A 10 mm steel pin slides down through a lock as a towed hull trims. Something on its top end must stop it by landing on a rubber ring. That is this part.

The pin's end is flat, with an M6 thread on its axis. The rubber ring lies on the lock below, coaxial with the pin: 30 mm outside, 12 mm bore, 20 mm high. The part has to spread the load over the whole ring without cutting it. The worst trim moment is 150 N m, acting 210 mm from the pivot, so the pin pulls down with about 714 N. Above the pin there is free space. Spray reaches it. We need one a year.

A plain disc does this. It is 30 mm in diameter, the same as the rubber ring, so the whole ring works and nothing overhangs. Both outer edges have a 0.5 mm chamfer, because a sharp rim would cut the rubber when it bulges.

A 6.6 mm hole takes an M6 screw into the pin. The pull of 714 N passes from the screw's 10 mm head out to the ring, a lever of about 5.5 mm. Round the head that is 125 N mm per millimetre, and at 5 mm thickness the disc sees about 30 MPa. Aluminium 6061 carries that easily and doesn't rust.

Being round, it is turned from bar, bored and parted off in one setting. That also keeps the face square to the hole, so the disc meets the rubber flat.

CAD program (FreeCAD, mm):

```python
"""Pin cap."""

import FreeCAD as App
import Part
from FreeCAD import Vector

CLEAR = {3: 3.4, 4: 4.5, 5: 5.5, 6: 6.6, 8: 9}
BUMPER_D = 30
PIN_CAP_T = 5


def sleeve(d, bore, length, edge=0.3):
    return [(bore / 2, 0), (d / 2 - edge, 0), (d / 2, edge), (d / 2, length - edge), (d / 2 - edge, length), (bore / 2, length)]


PIN_CAP_PROFILE = sleeve(BUMPER_D, CLEAR[6], PIN_CAP_T, 0.5)
profile = PIN_CAP_PROFILE

points = [Vector(x, 0, z) for x, z in profile]
face = Part.Face(Part.makePolygon(points + [points[0]]))
result = face.revolve(Vector(0, 0, 0), Vector(0, 0, 1), 360)

Part.show(result)
```
